A toy robot's head is split on the plane through its neck axis, and this is the rear shell, with a round crown and low raised trim; 200,000 are needed a year. Heights count from the top of the torso's neck plate, which is 1.8 mm thick with an 18.24 mm hole: there the head turns 45° each way against a 1 mm rubber ring, until a wedge 4.4 to 5.9 mm below, whose 45° faces would meet 4.2 mm behind the axis, stops it against 0.34 N·m, while four 0.8 mm wires come up the middle. The front shell brings 4.6 mm threaded bosses, 1.2 mm past the split, at 8.2 and 43 mm, for 2.3 x 8 mm tapping screws with 4.4 mm heads, driven from behind; at 26.4 mm sit a 23 mm speaker that faces back, a lamp board with holes 30 mm apart for the same screws, driven from the front, and on each side, 20.7 mm out, a 24 mm ear whose square key, 8 mm across corners, lies in the split.

The shell must turn, stop, and hold speaker and lamp board, all in one piece that draws straight back off the split. Moulded ABS with 1.8 mm walls does that.

Half of the neck is moulded on: an 18 mm journal, with a flange of 21.6 mm under the torso's plate. Its groove is 0.68 mm deep, which leaves the 1 mm ring 0.8 mm, a squeeze of a fifth. The 14.4 mm bore passes the wires.

Two tabs hang below the flange, their faces 3 mm behind the split, so that they land flat on the wedge at 45°. At a mean lever of 8.3 mm, 0.34 N·m is 41 N on a tab.

The speaker lies in a 23.25 mm ring behind 19 holes of 1.5 mm, which point along the draw. Two posts take the lamp board's screws. The sides are flat where the ears sit. The studs stand only 0.55 mm proud, or 0.9 mm on the split, so that they leave the mould without slides.

CAD program (CadQuery, mm):

```python
"""Helmet. It lies on the split, z = 0, and z points to the robot's back; y is the height above the floor, with the top of the torso's neck plate at y = 209.2.
The shell is its skin (what the cavity forms) less its core (the steel inside it and under its rim)."""

import math
import cadquery as cq

WALL = 1.8
DRAFT, BORE_DRAFT, BOSS_DRAFT = 1.0, 0.6, 0.8
SHUT_DRAFT, SHUT_CONE = 4, 20  # where the core stands out through a window and shuts on the cavity
PAST = 1.6  # how far a skin runs on under the parting, so that it holds the spigots
HIGH = 32  # clears every shell
PILOT_D, CLEAR_D, BOSS_D, SOCKET_D, WELL_D, WELL_BOSS_D = 1.8, 2.5, 4.6, 4.8, 4.8, 7.4
SPIGOT, SEAT, LEAD_IN = 1.2, 2.8, 0.3
GROOVE = (1.3, 0.68)
GROOVE_AT = 0.95
NECK_Z = 209.2
HEAD = [(212.8, -13.1, 13.1, 13, 2.1), (217, -17, 17, 17, 2.1), (222, -20.4, 20.4, 20, 2.3), (229, -22.1, 22.1, 22, 2.5), (260, -22.4, 22.4, 22.5, 2.5)]
CROWN = (22, 2.2, 2.2)
EAR_Z = 235.6
EAR_X = 20.7
EAR_KEY = 4
BROW, BROW_H = [(0, 245.6), (8.4, 245.6), (10.4, 249.4), (8.4, 253), (8.4, 266), (0, 266)], 0.5
CREST, CREST_H = [(-3, 3, 251), (4.2, 7.4, 253), (-7.4, -4.2, 253)], 1.1
STUD_R, STUD_H, STUDS = 3.2, 0.55, [(10.8, 252.8), (15.2, 249.6)]  # each is the cap of a ball, low enough to leave the mould
SEAM_STUD_R, SEAM_STUD_H, SEAM_STUD_X = 2.2, 0.9, (10.4, 15)
HEAD_SCREWS = [(0, 252.2), (0, 217.4)]
NECK_R, NECK_JOURNAL, NECK_FLANGE, NECK_BORE, NECK_TAB = 12, 9, 10.8, 7.2, 3
SPEAKER_D = 23
SPEAKER_Y = 15.5
EYE_BOARD_Y = 0.5
EYE_POST_X = 15


def tan(angle):
    return math.tan(math.radians(angle))


def swung(centre, radius, angle):
    """The point at that radius, the angle counted from straight down toward +x."""
    return centre[0] + radius * math.sin(math.radians(angle)), centre[1] - radius * math.cos(math.radians(angle))


def section(y, x0, x1, depth, n, past, tilt=0.0):
    """Half an oval across the link at height y; n is 2 for an ellipse and more for a fuller one. Its sides lean in by the draft."""
    x, wide, high = (x0 + x1) / 2, (x1 - x0) / 2, depth + past
    lean = min(tan(DRAFT) * high, 0.5 * wide)
    turns = [k * math.pi / 400 for k in range(401)]
    rise = [math.sin(t) ** (2 / n) if 0 < k < 400 else 0 for k, t in enumerate(turns)]
    fine = [cq.Vector(x + (wide - lean * r) * math.copysign(abs(math.cos(t)) ** (2 / n), math.cos(t)), y - tilt * (high * r - past), high * r - past) for t, r in zip(turns, rise)]
    run = [0.0]
    for a, b in zip(fine, fine[1:]):
        run.append(run[-1] + (b - a).Length)
    points = [fine[0]]
    for k in range(1, 14):
        s = run[-1] * k / 14
        i = sum(length <= s for length in run) - 1
        points.append(fine[i] + (fine[i + 1] - fine[i]) * ((s - run[i]) / (run[i + 1] - run[i])))
    points.append(fine[-1])
    ways = [cq.Vector(-lean, -way * tilt * high, way * high).normalized() * (run[-1] / 14) for way in (1, -1)]
    arch = cq.Edge.makeSpline(points, tangents=ways, parameters=[float(k) for k in range(15)], scale=False)
    return cq.Wire.assembleEdges([arch, cq.Edge.makeLine(points[-1], points[0])])


def rounded(row, depth, across, deep):
    """Rows that close the end of a link over that depth."""
    y, x0, x1, high, n = row
    x, out = (x0 + x1) / 2, []
    for f in (0.1, 0.2, 0.3, 0.4, 0.5, 0.6, 0.7, 0.8, 0.87, 0.93, 0.97, 0.99, 1):
        t = (1 - f**across) ** (1 / across)
        out.append((y + depth * (1 - t), x + (x0 - x) * f, x + (x1 - x) * f, high * (1 - t**deep) ** (1 / deep), n))
    return out


def even(rows, count=24):
    """Rows at even steps, on curves that pass through the given ones and never overshoot them."""
    steps = [math.hypot(b[0] - a[0], max(abs(v - u) for u, v in zip(a[1:4], b[1:4]))) for a, b in zip(rows, rows[1:])]
    rates = [[(v - u) / h for u, v in zip(a, b)] for a, b, h in zip(rows, rows[1:], steps)]
    slopes = [rates[0], *([2 * p * q / (p + q) if p * q > 0 else 0 for p, q in zip(a, b)] for a, b in zip(rates, rates[1:])), rates[-1]]
    out = []
    for i in range(count):
        s, k = i * sum(steps) / (count - 1), 0
        while k < len(steps) - 1 and s > steps[k]:
            s, k = s - steps[k], k + 1
        t, h = s / steps[k], steps[k]
        out.append([(1 + 2 * t) * (1 - t) ** 2 * a + t * (1 - t) ** 2 * h * p + t * t * (3 - 2 * t) * b + t * t * (t - 1) * h * q for a, b, p, q in zip(rows[k], rows[k + 1], slopes[k], slopes[k + 1])])
    return out


def laid(wall):
    """The rows of the head, drawn in by wall (let out, if negative), with the crown closed."""
    near = [(HEAD[max(k - 1, 0)], HEAD[min(k + 1, len(HEAD) - 1)]) for k in range(len(HEAD))]
    rows = [(r[0], *(r[i] + way * wall * min(math.hypot(1, (b[i] - a[i]) / (b[0] - a[0])), 1.6) for i, way in ((1, 1), (2, -1), (3, -1))), r[4]) for r, (a, b) in zip(HEAD, near)]
    first, *middle, last = rows
    crown = rounded((last[0] - wall, *last[1:]), wall - CROWN[0], *CROWN[1:])
    return even([(first[0] + wall, *first[1:]), *middle, *crown[::-1]])


def body(wall=0.0):
    """The head's half, lofted through its rows. The end faces lean in by the draft."""
    rows = laid(wall)
    y0, y1 = rows[0][0], rows[-1][0]
    sections = [section(*r, PAST - wall / 4, tan(DRAFT) * (2 * r[0] - y0 - y1) / (y1 - y0)) for r in rows]
    return cq.Workplane(obj=cq.Solid.makeLoft(sections))


def depth_at(rows, x, y):
    """How high the half with those laid rows stands above its parting at that place."""
    k = min(max(sum(r[0] <= y for r in rows), 1), len(rows) - 1)
    t = min(max((y - rows[k - 1][0]) / (rows[k][0] - rows[k - 1][0]), 0), 1)
    _, x0, x1, depth, n = (a + (b - a) * t for a, b in zip(rows[k - 1], rows[k]))
    return (depth + PAST) * max(1 - abs((2 * x - x0 - x1) / (x1 - x0)) ** n, 0) ** (1 / n) - PAST


def both(half):
    """A whole outline from its right half, which starts and ends on the middle line."""
    return half[1:-1] + [(-x, y) for x, y in half[-2:0:-1]]


def box(x0, x1, y0, y1):
    x0, x1 = sorted((x0, x1))
    return [(x0, y0), (x1, y0), (x1, y1), (x0, y1)]


def grown(outline, by):
    """The outline with every side moved outward."""
    points = [cq.Vector(x, y, 0) for x, y in outline]
    turn = math.copysign(1, sum(a.cross(b).z for a, b in zip(points, points[1:] + points[:1])))
    normals = [(b - a).normalized().cross(cq.Vector(0, 0, turn)) for a, b in zip(points, points[1:] + points[:1])]
    return [(p + (a + b) * (by / (1 + a.dot(b)))).toTuple()[:2] for p, a, b in zip(points, normals[-1:] + normals, normals)]


def profile(outline, z, r=0.0):
    """A polygon at height z with rounded corners."""
    wire = cq.Wire.makePolygon([cq.Vector(x, y, z) for x, y in outline], close=True)
    if not r:
        return wire
    face = cq.Face.makeFromWires(wire)
    return face.fillet2D(r, face.Vertices()).outerWire()


def pad(outline, z0, z1, draft=DRAFT, r=0.0):
    """A drafted extrusion that narrows upward."""
    top = grown(outline, (z0 - z1) * tan(draft))
    return cq.Workplane(obj=cq.Solid.makeLoft([profile(outline, z0, r), profile(top, z1, r)], True))


def post(places, d, z0, z1, draft=BORE_DRAFT):
    """Round drafted posts, d across at z0."""
    cone = cq.Solid.makeCone(d / 2, d / 2 - (z1 - z0) * tan(draft), z1 - z0)
    return cq.Workplane("XY", origin=(0, 0, z0)).pushPoints(places).eachpoint(lambda loc: cone.moved(loc), True, True)


def boss(places, d, z0):
    """Cut from a core: bosses that stand from the wall down to z0. Cut from a skin: wells down to z0."""
    return post(places, d, z0, HIGH, -BOSS_DRAFT)


def mouth(places, d, z, lead=LEAD_IN):
    """In a core: the lead-in of holes, d across, that open downward at z."""
    return post(places, d + 2 * lead + 0.2, z - 0.1, z + lead + 0.1, 45)


def spool(steps, cone=0):
    """A turned form of (radius, length) steps on an axis in the parting, along +y."""
    (r0, y0), (r1, y1) = steps[0], steps[-1]
    # just under the parting, so that the rim's face doesn't run through the axis
    plane = cq.Plane(origin=(0, 0, -0.002), xDir=(0, 0, -1), normal=(1, 0, 0))
    outline = [(0, y0 - r0 * tan(cone)), *steps, (0, y1 + r1 * tan(cone))]
    return cq.Workplane(plane).polyline(outline).close().revolve(360, (0, 0, 0), (0, 1, 0))


def groove(radius, y):
    """Steps for a spool: the seat of a friction ring in a journal of that radius."""
    wide, deep = GROOVE
    return [(radius, y - wide / 2), (radius - deep, y - wide / 2 + 0.05), (radius - deep, y + wide / 2 - 0.05), (radius, y + wide / 2)]


def bench():
    """The core's block, up to the parting."""
    return cq.Workplane("XY", origin=(0, 110, -30)).box(200, 400, 30, centered=(True, True, False))


def key(reach, x0, x1, y):
    """In a core: the steel for a square key that stands on its corner, along x; its ends lean, to shut on the cavity."""
    steel = cq.Workplane("YZ", origin=(x0, y, 0)).polygon(4, 2 * reach).extrude(x1 - x0)
    return steel.intersect(pad(box(x0, x1, y - 2 * reach, y + 2 * reach), -1, reach + 1, SHUT_DRAFT))


NECK_UNDER = NECK_Z - WALL - 0.3
EYE_POSTS = [(-EYE_POST_X, EAR_Z), (EYE_POST_X, EAR_Z)]


def studs(skin):
    """Low round bumps on the helmet; those on the seam have a half in each shell."""
    rows = laid(0)
    balls = [(x, y, STUD_R, STUD_H) for x, y in STUDS]
    balls += [(x, max(y / 20 for y in range(20 * HEAD[-2][0], 20 * HEAD[-1][0]) if depth_at(rows, x, y / 20) > 0), SEAM_STUD_R, SEAM_STUD_H) for x in SEAM_STUD_X]
    for x, y, r, high in balls:
        if r == SEAM_STUD_R:
            normal, at = cq.Vector(x, y - HEAD[-1][0] + CROWN[0], 0), cq.Vector(x, y, -0.1)
        else:
            normal = cq.Vector(depth_at(rows, x - 0.1, y) - depth_at(rows, x, y), depth_at(rows, x, y - 0.1) - depth_at(rows, x, y), 0.1)
            at = cq.Vector(x, y, depth_at(rows, x, y))
        centre = at - normal.normalized() * (r - high)
        for s in (-1, 1):
            plane = cq.Plane(origin=(s * centre.x, centre.y, centre.z), xDir=(-s * normal.x, -normal.y, -normal.z), normal=(s * normal.y, -normal.x, 0))
            skin = skin.union(cq.Workplane(plane).sphere(r))
    return skin


def head_skin():
    skin = body().intersect(pad(box(-EAR_X, EAR_X, 200, 270), -3, HIGH, BORE_DRAFT))  # flats for the ears
    # brow plate, which runs back over the crown
    skin = skin.union(pad(both(BROW), -1.2, 24, BORE_DRAFT, 1).intersect(body(-BROW_H)))
    # crest and ribs
    over = body(-CREST_H)
    for x0, x1, start in CREST:
        skin = skin.union(pad(box(x0, x1, start, 266), -1, 24, BORE_DRAFT).intersect(over))
    skin = studs(skin)
    skin = skin.union(spool([(NECK_BORE - 1, NECK_UNDER - 1.9), (NECK_FLANGE, NECK_UNDER - 1.6), (NECK_FLANGE, NECK_UNDER - 0.15), (NECK_JOURNAL, NECK_UNDER), *groove(NECK_JOURNAL, NECK_Z - GROOVE_AT),
                             (NECK_JOURNAL, NECK_Z + 0.1), (NECK_R, NECK_Z + 0.35), (NECK_R, 214)]))
    for s in (-1, 1):  # stop tabs
        skin = skin.union(pad(box(s * (NECK_BORE - 1), s * (NECK_FLANGE - 0.6), NECK_UNDER - 4, NECK_UNDER - 1), -1, NECK_TAB))
    grille = [(0, EAR_Z), *(swung((0, EAR_Z), 4, a) for a in range(0, 360, 60)), *(swung((0, EAR_Z), 8, a) for a in range(15, 360, 30))]
    skin = skin.cut(post(grille, 1.5, SPEAKER_Y + 2, HIGH, -DRAFT))  # speaker holes
    return skin.cut(boss(HEAD_SCREWS, WELL_D, SEAT))  # the wells that the screws go down


def head_core():
    core = (
        body(WALL)
        .intersect(pad(box(1.6 - EAR_X, EAR_X - 1.6, 200, 270), -3, HIGH, BORE_DRAFT))
        .union(spool([(NECK_BORE, NECK_UNDER - 6), (NECK_BORE, NECK_Z + 1.9), (NECK_R - WALL, NECK_Z + 2.3), (NECK_R - WALL, 216)], SHUT_CONE))
        .union(key(EAR_KEY + 0.15, -EAR_X - 1, EAR_X + 1, EAR_Z))
        .union(bench())
    )
    # the speaker's ring and seat
    ring = (
        post([(0, EAR_Z)], SPEAKER_D + 3, SPEAKER_Y - 2.5, HIGH, -DRAFT)
        .cut(post([(0, EAR_Z)], SPEAKER_D + 0.25, SPEAKER_Y - 3, SPEAKER_Y, DRAFT))
        .cut(post([(0, EAR_Z)], SPEAKER_D - 1.6, SPEAKER_Y, HIGH + 1, DRAFT))
    )
    core = core.cut(ring)
    core = (
        core.edges()
        .filter(lambda e: e.geomType() == "BSPLINE" and e.Center().z > SPEAKER_Y and math.hypot(e.Center().x, e.Center().y - EAR_Z) < SPEAKER_D / 2 + 3)
        .fillet(WALL / 2)
    )
    return screw_seats(screw_posts(core, EYE_POSTS, EYE_BOARD_Y, 13), HEAD_SCREWS)


def screw_posts(core, places, z0, z1):
    """In a core: posts down to z0 that take a screw's thread."""
    return core.cut(boss(places, BOSS_D, z0)).union(post(places, PILOT_D + 0.04, z0 - 0.5, z1, 0.5))


def screw_seats(core, places):
    """Bosses under the screws' heads, each with a socket for the pilot."""
    return (
        core.cut(boss(places, WELL_BOSS_D, 0))
        .union(post(places, SOCKET_D, -1, SPIGOT))
        .union(mouth(places, SOCKET_D, 0))
        .union(post(places, CLEAR_D, SPIGOT, SEAT + 0.3))
    )


result = head_skin().cut(head_core())
```
